Design the round, headphone-like ear of a humanoid toy robot. Children will pull at it.

1. The head is a hollow shell of two halves. They meet in a plane through the ear's axis and close after the ear is in place.
2. Datum: the flat on the head's side, square to the ear's axis, outward positive.
3. The hole in the wall is 6.16 mm across, and the wall's inner face is at −1.7 mm.
4. Behind the wall, 5 mm of depth is free.
5. It must withstand a 70 N pull straight outward without coming off.
6. No sharp points or edges. The same ear serves left and right.
7. Indoor use; 600,000 a year.

The pull decides the shape. A disc cemented on the flat would rely on its bond alone. Because the head closes round the ear, I can put a flange behind the wall, and the plastic takes the load.

The neck is 6 mm across in the 6.16 mm hole. The flange is 9 mm across and 1.25 mm thick, about 0.1 mm behind the wall. The neck is cored to about 3.5 mm, which leaves 18.4 mm² of section, so 70 N gives 3.8 MPa. That is low for ABS. The flange works harder, as it bends. At worst the wall bears only on its rim, 1.5 mm from the neck, and its 1.3 mm thick root sees 70 × 1.5 / (π × 6 × 1.3² / 6) = 20 MPa. That is about half of what ABS yields at, so the flange holds too. Cement only stops rattle and turning.

Outside, a 19 mm disc covers the flat and rises in bevelled steps to a tip 6.8 mm out. Six shallow notches break up its ring. The blind core from the inner end keeps the middle from sinking.

The ear is injection moulded along its axis, and two slides form the neck between disc and flange.

The model, in build123d:

```python
"""Ear. Its neck lies in the head's seam, with a flange behind the wall."""

import math
from build123d import *

DRAFT = math.tan(math.radians(1))
EAR_R = 9.5
EAR_SEAT = 18.4
EAR_TIP = 25.2
EAR_STEM = 6
EAR_FLANGE, EAR_NECK = 9, 1.8  # the flange behind the head's wall, and its distance from the seat


def point(axis, a, b, h):
    """The point h along the axis, at (a, b) on the other two axes."""
    return Vector({"x": (h, a, b), "y": (a, h, b), "z": (a, b, h)}[axis])


def polar(centre, radius, angle):
    return centre[0] + radius * math.cos(math.radians(angle)), centre[1] + radius * math.sin(math.radians(angle))


def rect(a0, a1, b0, b1, rounding=0):
    return [(a0, b0, rounding), (a1, b0, rounding), (a1, b1, rounding), (a0, b1, rounding)]


def outline(axis, corners, h, inset=0, lean=0):
    """The edges through corners (a, b, rounding), drawn in by inset, at the height h + lean * b."""
    flat = [Vector(*c[:2]) for c in corners]
    sense = math.copysign(1, sum(p.cross(q).Z for p, q in zip(flat, flat[1:] + flat[:1])))
    normals = [Vector(0, 0, sense).cross(q - p).normalized() for p, q in zip(flat, flat[1:] + flat[:1])]
    flat = [p + (m + n) * (inset / (1 + m.dot(n))) for p, m, n in zip(flat, normals[-1:] + normals, normals)]
    spots = [point(axis, p.X, p.Y, h + lean * p.Y) for p in flat]
    turns = []
    for corner, before, p, after in zip(corners, spots[-1:] + spots, spots, spots[1:] + spots[:1]):
        r = corner[2] if len(corner) > 2 else 0
        ends = [p + (q - p) * min(r / (q - p).length, 0.45) for q in (before, after)]
        turns.append([ends[0], p, ends[1]] if r else [p])
    edges = []
    for turn, following in zip(turns, turns[1:] + turns[:1]):
        edges += [Edge.make_bezier(*turn)] if len(turn) > 1 else []
        edges.append(Edge.make_line(turn[-1], following[0]))
    return edges


def flank(a, b):
    """The face between two edges: a plane, if they lie in one."""
    p, q, r, s = a @ 0, a @ 1, b @ 1, b @ 0
    flat = a.geom_type == GeomType.LINE and abs((q - p).cross(s - p).normalized().dot(r - p)) < 1e-8
    return Face(Wire.make_polygon([p, q, r, s])) if flat else Face.make_surface_from_curves(a, b)


def prism(axis, corners, *levels):
    """A solid along the axis through levels (height, inset) or (height, inset, lean) of one outline."""
    rims = [outline(axis, corners, *level) for level in levels]
    return Solid(Shell([Face(Wire(rims[0])), Face(Wire(rims[-1])), *(flank(a, b) for low, high in zip(rims, rims[1:]) for a, b in zip(low, high))]))


def drafted(axis, corners, start, end, inset=0, draft=DRAFT):
    """A prism that narrows from start to end."""
    return prism(axis, corners, (start, inset), (end, inset + abs(end - start) * draft))


def turned(axis, at, *profile, start=263, sweep=360):
    """A solid of revolution about the axis through at; profile: (radius, height), closed along the axis unless it ends where it began."""
    ring = profile[:-1] if profile[0] == profile[-1] else [(0, profile[0][1]), *profile, (0, profile[-1][1])]
    seam = [point(axis, *polar(at, r, start), h) for r, h in ring]
    return Solid.revolve(Face(Wire.make_polygon(seam)), sweep, Axis(point(axis, *at, 0), point(axis, 0, 0, 1)))


tip, r, flange, end = EAR_TIP - EAR_SEAT, EAR_STEM / 2, EAR_FLANGE / 2, -EAR_NECK - 1.3
with BuildPart() as ear:
    add(turned("z", (0, 0), (1.2, tip - 1.6), (r - 1.3, 2.3), (r - 1.2, end), (flange - 0.3, end), (flange, end + 0.3), (flange, -EAR_NECK - 0.05), (r, -EAR_NECK), (r, 0.05), (EAR_R, 0.15), (EAR_R - 0.1, 1.3),
               (EAR_R - 0.8, 2.1), (7.4, 2.5), (7.1, 2.2), (6.6, 2.3), (6.3, 2.9), (4.6, 3.5), (4, 3.6), (3.7, 4.2), (2.5, 4.5), (2.3, tip - 0.8), (1.5, tip)))
    add([drafted("z", rect(5.5, 8, -0.8, 0.8), 3.6, 1.8, draft=0.15).rotate(Axis.Z, 30 + 60 * k) for k in range(6)], mode=Mode.SUBTRACT)  # notches in its ring

result = ear.part
```
